The rear half of a 40 mm square servo motor's frame encloses a brake, carries the rear bearing and supports the encoder, 30,000 times a year. From its front face (z = 0, seen from the rear) it receives the stator's 34.97 mm spigot with an O-ring, and a 34.95 mm brake whose back lies at z = 42, held by two M2.5 × 8 screws at 90° and 270° and a 2 mm dowel at 0°, all at 12.4 mm radius; a 15 × 5 mm bearing at z 42.5 to 47.5 must slide under a 25 N spring while it carries 31 N, and the encoder's base sits at z = 50 with a 17.18 mm spigot 1.7 mm long. M3 tie screws pass at 135° and 315° on a 46 mm circle, the mounting screws' key passes at 45° and 225°, and a sealed socket with a 7.8 mm snout enters from above at x 7, z 14.8. Round each tie screw a 4.5 mm brass sleeve in the stator presses on the front face and earths the housing, so that face must stay bare metal. A 2 mm dowel at x 11.7, y -17.4 clocks the housing on the stator. M2 screws hold the encoder's base (two, at 135° and 305° on a 10.8 mm radius), the encoder's cover (four, at x ±16.2, y ±9.2) and the socket (two, at x -0.4, z 8.5 and x 14.4, z 21.1).

This is a deep cup with a thick floor. Cut from bar, most of the block would become chips, so I die cast it in A380 and machine only the seats, faces and holes.

The 35 mm bore is 42 mm deep and takes both the stator's spigot and the brake. Beside the bore the side walls thin to about 2 mm at the rear, as the outside has 0.5° of draft. The 8 mm rear wall holds the bearing in a 15.01 mm seat, loose enough to slide, and a 17.2 mm recess centres the encoder's base.

Pockets 3.5 mm deep in that wall sink the brake's screw heads below the encoder's face and leave 3.5 mm of each screw for the brake. The tie holes are cored from the rear, where taper does no harm, and drilled at 3.4 mm from the front. A flat pad on top seals the socket round an 8 mm window. Two corners are cut back so that the mounting screws' key can pass.

The part in FreeCAD (millimetres):

```python
"""Brake housing. A station is a distance behind the motor's mounting face; this piece starts at station 34, its z = 0."""

import math
import FreeCAD as App
import Part
from FreeCAD import Vector

CORNER_R = 3
DRAFT = 0.5
HOUSING_RELIEF = 13.4
RELIEF_R = 3.4
EDGE_R = 0.6
BOLT_R = 23  # mounting face of the 40 mm servo frame: pilot 30 h7, two M4 screws on a circle of 46
TIE_HOLE = 3.4
TIE_MOUTH = 4.1
TIE_CORED = 14
TIE_ANGLE = 135
DOWEL_D = 2
DOWEL_IN = 2.5
DOWEL = (11.7, -17.4)
M2_5_HOLE = 2.9
LEAD_IN = 0.3
FLANGE_T = 5
STATOR_AT, STATOR_L = FLANGE_T, 29
HOUSING_AT, HOUSING_L = STATOR_AT + STATOR_L, 50
BORE_D = 35
REAR_BEARING = dict(bore=6, outside=15, width=5, race=8.9)  # 696
SIDE = 19.95  # half the brake housing's width at its front
VEE_TOP, VEE_Y, VEE_X, CROWN_X = 11.3, 9.3, 18.9, 19.9  # the groove and crown of each side
REAR_WALL = 8
CORED_D, CORED_DEPTH, CORED_R = 5, 3.5, 12.4  # pockets in the rear wall; two take the heads of the brake's screws, and its dowel's hole opens into one
WINDOW_D, WINDOW_DEPTH = 8, 9  # for the brake socket's snout
YOKE_DOWEL_HOLE = 2.1
BASE_SCREW_R, BASE_SCREW_ANGLES, HOUSING_THREAD = 10.8, (135, 305), 5.2  # uneven, so that it goes on one way only
BASE_SEAT_D = 17.2
BASE_SEAT_L = 1.9
COVER_SCREW = (16.2, 9.2)
PAD_UNDER = 18.3  # pads that overhang a relief clear the mounting screw's key


def corners(x, y):
    return ((x, -y), (x, y), (-x, y), (-x, -y))


BRAKE = dict(x=7, station=48.8, pad=(19.6, 17.4), screws=((7.4, 6.3), (-7.4, -6.3)))
BRAKE_PAD_Y = 22
PAD_THREADS = (3.3, 5)  # for the socket's screws: blind over the bore, through over the relief
BRAKE_FIXINGS = tuple((x, -y) for x, y in BRAKE["screws"])


def polar(radius, angle):
    return radius * math.cos(math.radians(angle)), radius * math.sin(math.radians(angle))


def opposite(points):
    """The points, and the same half a turn on."""
    return [*points, *((-x, -y) for x, y in points)]


def profile(outline, inset, z):
    """A closed wire at height z through anticlockwise corners (x, y, radius), with its walls moved in by the inset."""
    spans = []
    for i, (x, y, radius) in enumerate(outline):
        point = Vector(x, y, z)
        last, following = outline[i - 1], outline[(i + 1) % len(outline)]
        before = (point - Vector(last[0], last[1], z)).normalize()
        after = (Vector(following[0], following[1], z) - point).normalize()
        inward = Vector(-before.y - after.y, before.x + after.x, 0)
        mitre = inward * (1 / (1 + before.dot(after)))
        corner = point + mitre * inset
        if radius:
            side = 1 if before.cross(after).z > 0 else -1
            r = radius - side * inset
            setback = r * math.tan(before.getAngle(after) / 2)
            centre = corner + mitre * (side * r)
            middle = centre - inward.normalize() * (side * r)
            spans.append((corner - before * setback, middle, corner + after * setback))
        else:
            spans.append((corner,))
    edges = []
    for i, span in enumerate(spans):
        edges.append(Part.LineSegment(spans[i - 1][-1], span[0]).toShape())
        if len(span) == 3:
            edges.append(Part.Arc(*span).toShape())
    return Part.Wire(edges)


def drafted(outline, length, angle=DRAFT):
    """An outline drawn out along its normal, with walls that lean in by the angle."""
    inset = length * math.tan(math.radians(angle))
    return Part.makeLoft([profile(outline, 0, 0), profile(outline, inset, length)], True, True)


def top_of(port, y, station):
    """The point at height y under a socket, in a piece that starts at that station."""
    return Vector(port["x"], y, port["station"] - station)


def housing_outline():
    """The square body, with a relief at two corners and a groove in two sides. The grooves run on under the crowns."""
    half = [
        (SIDE, -SIDE, CORNER_R),
        (SIDE, -VEE_TOP, 0),
        (2 * VEE_X - SIDE, VEE_TOP - 2 * VEE_Y, 0),
        (VEE_X, 2 * VEE_Y - VEE_TOP, 0),
        (VEE_X, HOUSING_RELIEF, EDGE_R),
        (HOUSING_RELIEF, HOUSING_RELIEF, RELIEF_R),
        (HOUSING_RELIEF, SIDE, EDGE_R),
    ]
    return half + [(-x, -y, r) for x, y, r in half]


def crown():
    """The crown of the left side, a slice of a wide cone."""
    rise = CROWN_X - VEE_X
    radius = (VEE_Y ** 2 + rise ** 2) / (2 * rise)
    inset = HOUSING_L * math.tan(math.radians(DRAFT))
    cone = Part.makeCone(radius, radius - inset, HOUSING_L, Vector(radius - CROWN_X, 0, 0))
    reach = VEE_Y + 0.5
    return cone.common(Part.makeBox(10, 2 * reach, HOUSING_L, Vector(-25, -reach, 0)))


def pad(port, top, station):
    """The raised seat of a socket. Where it overhangs a relief, its underside rises to the rear."""
    width, length = port["pad"]
    outline = [(x, y, 2.2) for x, y in corners(width / 2, length / 2)]
    block = drafted(outline, top - PAD_UNDER + 1, 1)
    placement = App.Placement(top_of(port, PAD_UNDER - 1, station), App.Rotation(Vector(1, 0, 0), -90))
    block = block.transformed(placement.toMatrix())
    pivot = top_of(port, PAD_UNDER, station)
    under = Part.makeBox(40, 5, 40, pivot - Vector(20, 5, 20))
    under.rotate(pivot, Vector(1, 0, 0), -DRAFT - 0.1)
    return block.cut(under)


def housing_skin():
    left = crown()
    right = left.rotated(Vector(0, 0, 0), Vector(0, 0, 1), 180)
    body = drafted(housing_outline(), HOUSING_L).fuse(left).fuse(right).removeSplitter()
    return body.fuse(pad(BRAKE, BRAKE_PAD_Y, HOUSING_AT)).removeSplitter()


def rear_hole(diameter, depth, x=0, y=0):
    return Part.makeCylinder(diameter / 2, depth, Vector(x, y, HOUSING_L - depth))


BASE_SCREWS = [polar(BASE_SCREW_R, angle) for angle in BASE_SCREW_ANGLES]
COVER_SCREWS = corners(*COVER_SCREW)

seat = REAR_BEARING["outside"] + 0.01  # the rear bearing slides in its seat
seat_top = HOUSING_L - BASE_SEAT_L
down = Vector(0, 0, -1)

cuts = [
    Part.makeCylinder(BORE_D / 2, HOUSING_L - REAR_WALL),
    Part.makeCone(BORE_D / 2 + LEAD_IN, BORE_D / 2, LEAD_IN),
]

for x, y in opposite([polar(CORED_R, angle) for angle in (0, 45, 90)]):
    mouth = CORED_D / 2 + CORED_DEPTH * math.tan(math.radians(5))
    cuts.append(Part.makeCone(CORED_D / 2, mouth, CORED_DEPTH, Vector(x, y, HOUSING_L - CORED_DEPTH)))

# Each tie screw's hole in the housing is cored from the rear and drilled from the front, so that the sleeve bears with its whole end.
for x, y in opposite([polar(BOLT_R, TIE_ANGLE)]):
    cuts.append(Part.makeCone(TIE_HOLE / 2, TIE_MOUTH / 2, TIE_CORED, Vector(x, y, HOUSING_L - TIE_CORED)))
    cuts.append(Part.makeCylinder(TIE_HOLE / 2, HOUSING_L - TIE_CORED, Vector(x, y, 0)))

cuts.append(Part.makeCylinder(DOWEL_D / 2, DOWEL_IN, Vector(*DOWEL, 0)))

cuts += [
    rear_hole(seat, REAR_WALL),
    Part.makeCone(seat / 2 + LEAD_IN, seat / 2, LEAD_IN, Vector(0, 0, seat_top), down),
    rear_hole(BASE_SEAT_D, BASE_SEAT_L),
    Part.makeCone(BASE_SEAT_D / 2 + LEAD_IN, BASE_SEAT_D / 2, LEAD_IN, Vector(0, 0, HOUSING_L), down),
    rear_hole(YOKE_DOWEL_HOLE, REAR_WALL, CORED_R, 0),
]
for x, y in opposite([(0, CORED_R)]):
    cuts.append(rear_hole(M2_5_HOLE, REAR_WALL, x, y))
for x, y in (*BASE_SCREWS, *COVER_SCREWS):
    cuts.append(rear_hole(2, HOUSING_THREAD, x, y))

socket = top_of(BRAKE, BRAKE_PAD_Y, HOUSING_AT)
cuts.append(Part.makeCylinder(WINDOW_D / 2, WINDOW_DEPTH, socket, Vector(0, -1, 0)))
for (x, y), depth in zip(BRAKE_FIXINGS, PAD_THREADS):
    cuts.append(Part.makeCylinder(1, depth, socket + Vector(-x, 0, y), Vector(0, -1, 0)))

housing = housing_skin()
for tool in cuts:
    housing = housing.cut(tool)

result = housing.removeSplitter()
Part.show(result)
```
